This member closes the front of a rectangular frame over a robot's battery bay. It ties together the tops of two posts and two battery stops.

- Datum: the middle of the frame's front side, level with the tops of posts and stops.
- M4 threads, 10 mm deep, face upward at 108 mm to left and right in the posts, and at 79 mm left and 95 mm right in the stops. All lie on one line.
- The frame's two side bars end the space at 114 mm to left and right. They are 18 mm high.
- Cover pads are glued on this member, and one runs on over a side bar, so the tops must be level.
- Screw heads must not stand under the pads.
- The battery pushes the stops forward with 45 N in all when the robot brakes.
- One a year, for dry indoor use.

The pads need a top level with the side bars, so the height is 18 mm. I saw the bar from 6061 flat stock, 14 mm deep, and drill it in a jig.

At 227.5 mm long it drops between the side bars with 0.25 mm free at each end, so it can't force the frame apart. Four holes take countersunk M4 screws from above. The heads are 9 mm across and leave 2.5 mm of metal on either side, with nothing standing under the pads. An M4 x 25 screw passes the 18 mm and has 7 mm of thread in the post.

The load is small for this section. If the whole 45 N came at mid-span between the posts, the stress would be 45 x 216/4 / (18 x 14²/6) = 4 MPa. The screws and the pads set the size.

CAD program (build123d, mm):

```python
"""Front bar."""

from build123d import *

CLEAR = {2.5: 2.7, 3: 3.4, 4: 4.5, 5: 5.5}
SINK = 2.24  # head of an ISO 10642 screw, in diameters
BAY_POST_AT = (114.5, 78)
BAY_POST_PITCH = 13
FRAME_BAR = (14, 18)
FRAME_X = 128
SIDE_X = FRAME_X - FRAME_BAR[0] / 2
BLOCK_X = 8
STOP_X = 87
UP = (0, 0, 1)
STANDING, HANGING = (Align.CENTER, Align.CENTER, Align.MIN), (Align.CENTER, Align.CENTER, Align.MAX)
CUT = Mode.SUBTRACT


def at(x, y, z, way=UP):
    """A place whose z axis points out of the work."""
    return Location(Plane((x, y, z), z_dir=way))


def on(points, z, way=UP):
    return [at(x, y, z, way) for x, y in points]


def drilled(places, d, depth):
    with Locations(*places):
        Cylinder(d / 2, depth, align=HANGING, mode=CUT)


def sunk(places, d, depth):
    """A countersunk clearance hole."""
    drilled(places, CLEAR[d], depth)
    with Locations(*places):
        Cone(CLEAR[d] / 2, SINK * d / 2, (SINK * d - CLEAR[d]) / 2, align=HANGING, mode=CUT)


STOP_HOLES = [(BLOCK_X + s * STOP_X, -BAY_POST_AT[1]) for s in (-1, 1)]
FRONT_BAR_HOLES = [(s * (SIDE_X - BAY_POST_PITCH), 0) for s in (-1, 1)] + [(x, 0) for x, _ in STOP_HOLES]

with BuildPart() as part:
    Box(2 * (FRAME_X - FRAME_BAR[0]) - 0.5, *FRAME_BAR, align=STANDING)
    sunk(on(FRONT_BAR_HOLES, FRAME_BAR[1]), 4, FRAME_BAR[1])

result = part.part
```
